A patrol robot's front axle beam rocks 5° each way about a fore-and-aft pin, and this is the pin. Datum: the middle of the pivot, y forward.

A steel cradle holds it in two 5 mm walls with 15 mm reamed bores; their inner faces are at y = ±24.8. Between them sits the beam's sleeve, 45 mm long, with a 15 mm bronze bush, 15 mm long, in each end and a 15 mm gap between the two. Each bush also has a 24 × 2 mm flange outside the sleeve. The pin must stay still in the cradle and move only in the bushes.

The front wall is flat for 70 mm to each side of the axis, but only 11 mm above it (15 mm close round the bore) and 23 mm below. Steering gear turns close behind the rear wall: stay within 3 mm of it.

Load is 2.2 kN, vertical. It gets wet and must be greased from the front. 60 a year.

Each wall carries 1.1 kN, 12.3 mm from the nearer bush's middle, which bends the pin by 13.5 N m. With its grease bore, the 14.96 mm shank has a section modulus of 325 mm³, so it sees 42 MPa. Wear matters more than strength, so it is turned from C45, and the shank is induction hardened and ground. A grinding wheel can't reach into a sharp corner between shank and head, and the metal left there would hold the head off the wall, whose bore clears the shank by only 0.02 mm all round. So a relief groove, 2 mm wide and 0.3 mm deep, is turned there first. The front wall still bears on 3 mm of ground shank, at 25 MPa. Against the wet, the head is zinc plated; the shank stays bare under its grease. The grease doesn't reach the shank's end behind the rear wall, so that is brushed with anti-rust wax once the pin is in.

A 40 × 6 mm head bears on the front wall. Two M5 screws through it, 15 mm to each side, keep the pin from turning or sliding out. They lie level with the axis because the wall is low but wide.

The shank is 60.6 mm long and passes the rear wall by 1 mm. An M6 grease nipple screws into the head. A 5 mm bore leads from it to a 3 mm cross hole between the bushes, which opens sideways, where vertical bending gives no stress.

The part in CadQuery (millimetres):

```python
"""Beam pin. z points forward; its head bears on z = 0, the front wall's outer face, which is y = 29.8 from the pivot's middle. Grease comes out between the two bushes."""

import cadquery as cq

SIDES = (1, -1)  # right, left
CLEAR = {3: 3.4, 4: 4.5, 5: 5.5, 6: 6.6, 8: 9, 10: 11}  # ISO 273 clearance holes
PITCH = {3: 0.5, 4: 0.7, 5: 0.8, 6: 1, 8: 1.25, 10: 1.5, 12: 1.75}  # ISO 261
ROLL_SLEEVE_L = 45
BUSH_FLANGE = (24, 2)
CRADLE_T = 5
CRADLE_GAP = ROLL_SLEEVE_L + 2 * BUSH_FLANGE[1] + 0.6
CRADLE_OUT = CRADLE_GAP / 2 + CRADLE_T
PIN_HEAD_D, PIN_HEAD_T, PIN_SCREW_X, GREASE_WAY, NIPPLE_L = 40, 6, 15, 3, 5.5
PIN_GROOVE_W, PIN_GROOVE_DEEP = 2, 0.3  # relief for the grinding wheel, at the head
KINGPIN_D = 15
KINGPIN_PLAY = 0.04
EDGE = 0.5  # lead-in chamfer

pin_d = KINGPIN_D - KINGPIN_PLAY
pin_end = 2 * CRADLE_OUT + 1

head = cq.Workplane("XY").circle(PIN_HEAD_D / 2).extrude(PIN_HEAD_T).edges("%CIRCLE").chamfer(EDGE)
groove = cq.Workplane("XY").circle(pin_d / 2 - PIN_GROOVE_DEEP).extrude(-PIN_GROOVE_W)
shank = (
    cq.Workplane("XY", origin=(0, 0, -pin_end))
    .circle(pin_d / 2)
    .extrude(pin_end - PIN_GROOVE_W)
    .faces("<Z")
    .edges()
    .chamfer(EDGE)
)
grease_outlet = cq.Workplane("YZ", origin=(0, 0, -CRADLE_OUT)).circle(GREASE_WAY / 2).extrude(KINGPIN_D)

pivot = (
    head.union(groove)
    .union(shank)
    .faces(">Z")
    .workplane(origin=(0, 0, 0))
    .pushPoints([(s * PIN_SCREW_X, 0) for s in SIDES])
    .hole(CLEAR[5], PIN_HEAD_T)
    .pushPoints([(0, 0)])
    .hole(6, NIPPLE_L + 2)
    .pushPoints([(0, 0)])
    .hole(6 - PITCH[6], PIN_HEAD_T + CRADLE_OUT + GREASE_WAY)
    .cut(grease_outlet)
)

result = pivot
```
